- Keeps dust off the sliding throttle of a buggy's carburettor.
- Datum: the shoulder on the carburettor body. From it a 13.4 mm seat runs 2.4 mm, then a bead of 14.4 mm, then a 13 mm spigot that ends at 7 mm.
- The throttle slide is 10.93 mm in diameter and steps down to 7.96 mm at 12.2 mm from the datum when closed. A collar on the thin part begins at 14.8 mm.
- The slide moves 7.5 mm outward and back with every throttle stroke.
- It must add little force to the servo's work.
- Methanol, nitromethane, oil, grit. 4,000 a year.

The boot has to lengthen by 7.5 mm, more than half its own length, without acting as a spring. I let it unfold instead of stretch: three folds give the wall between its two grips about 19.7 mm of length in 10.5 mm of space. Fully open, the path over the bead and the slide's step is about as long, so the wall hardly stretches.

It is moulded in silicone, which stays soft and withstands the fuel, with an even wall of 0.7 mm.

The large end is 13 mm inside and grips the 13.4 mm seat. To come off, it would have to climb the 14.4 mm bead. The small end is 7.5 mm inside and 2.1 mm long. It grips the slide's thin part just ahead of the collar, so both ends hold by their own stretch.

The innermost fold is 11.6 mm inside and clears the thick part of the slide by 0.3 mm.

The model, in CadQuery:

```python
"""Bellows. z = 0 is the large end's face, 0.1 mm outward of the body's shoulder; z runs outward along the slide."""

import cadquery as cq

BELLOWS_WALL = 0.7
BELLOWS = [(13, 0), (13, 1.8), (17.2, 3.3), (13.8, 5), (17.2, 6.7), (11.6, 8.4), (17.2, 10.1), (15.6, 11.6), (7.5, 12.3), (7.5, 14.4)]


def contour(rows):
    """The line through the rows, in the XZ plane."""
    return [(d / 2, z) for d, z in rows]


rows = BELLOWS
wall = BELLOWS_WALL

inside = contour(rows)
(r_bottom, bottom), (r_top, top) = inside[0], inside[-1]

# The bore, from the axis out to the contour
bore = (
    cq.Workplane("XZ")
    .polyline([(0, bottom)] + inside + [(0, top)])
    .close()
    .revolve(360, (0, 0, 0), (0, 1, 0))
)

# The contour grown by the wall; it runs past both ends and stays clear of the axis
outside = (
    cq.Workplane("XZ")
    .polyline(
        [(2 * wall, bottom - wall), (r_bottom, bottom - wall)]
        + inside[1:-1]
        + [(r_top, top + wall), (2 * wall, top + wall)]
    )
    .close()
    .offset2D(wall, "arc")
    .revolve(360, (0, 0, 0), (0, 1, 0))
)

# Trim the ends square, then open the bore
length = cq.Workplane("XY", origin=(0, 0, bottom)).circle(max(d for d, z in rows)).extrude(top - bottom)

result = outside.intersect(length).cut(bore)
```
